- Carries a small plunger switch in front of a mower's steel front beam. A ramp on the sliding bumper presses the plunger from above.
- Beam: S235 tube, front face 40 mm high with 4 mm corner radii.
- Switch: 19 mm wide, 10 mm front to back, two M3 screws 13 mm apart from above. Its base must lie 8 mm above the beam's underside and its middle 37 mm ahead of the beam's face.
- When pushed in fully, the bumper's rear face comes to 43 mm from the beam's face.
- Allow 10 N down on the plunger. The switch opens after 1 mm, so its height must hold.
- Outdoors, hosed down. 1,000 a year.

A flat bracket welded to the beam is enough, since the load is only 10 N. I laser cut it from 3.04 mm mild steel, tap it, and powder coat it with the beam.

It projects 42 mm, flush with the front of the switch. That leaves 1 mm to the bumper at full travel, so the plate can't be longer. With the switch's base at 8 mm, the plate's underside is 5 mm above the beam's lower edge. The whole edge therefore meets the flat of the wall, clear of the 4 mm radius, and can be welded along its length.

The plate is 30 mm wide, and 10 N at 37 mm bends it by about 0.01 mm, nothing against the switch's 1 mm. The M3 threads are in the plate itself, so a mechanic needs no nut underneath. The free corners have a 4 mm radius.

The part in CadQuery (millimetres):

```python
"""Switch shelf. The beam's front face lies on y = 0 and the plate projects toward -y; z = 0 is the plate's underside, 5 mm above the beam's underside.

BEAM_Y and SWITCH_Y are the middles of the beam and the switch along the mower; only their difference counts here.
"""

import cadquery as cq

T_LINK = 3.04
BEAM_Y = -628
BEAM = 40
SWITCH_Y = -685
SWITCH_HOLES = 13
SWITCH = (19, 10, 12)
SHELF_W = 30

SHELF_SCREWS = [(k * SWITCH_HOLES / 2, SWITCH_Y - BEAM_Y + BEAM / 2) for k in (-1, 1)]

reach = SWITCH_Y - SWITCH[1] / 2 - (BEAM_Y - BEAM / 2)
shelf = (
    cq.Workplane("XY", origin=(0, reach, 0))
    .box(SHELF_W, -reach, T_LINK, centered=(True, False, False))
    .edges("|Z and <Y")
    .fillet(4)
    .faces(">Z")
    .workplane(origin=(0, 0, 0))
    .pushPoints(SHELF_SCREWS)
    .hole(3)
)

result = shelf
```
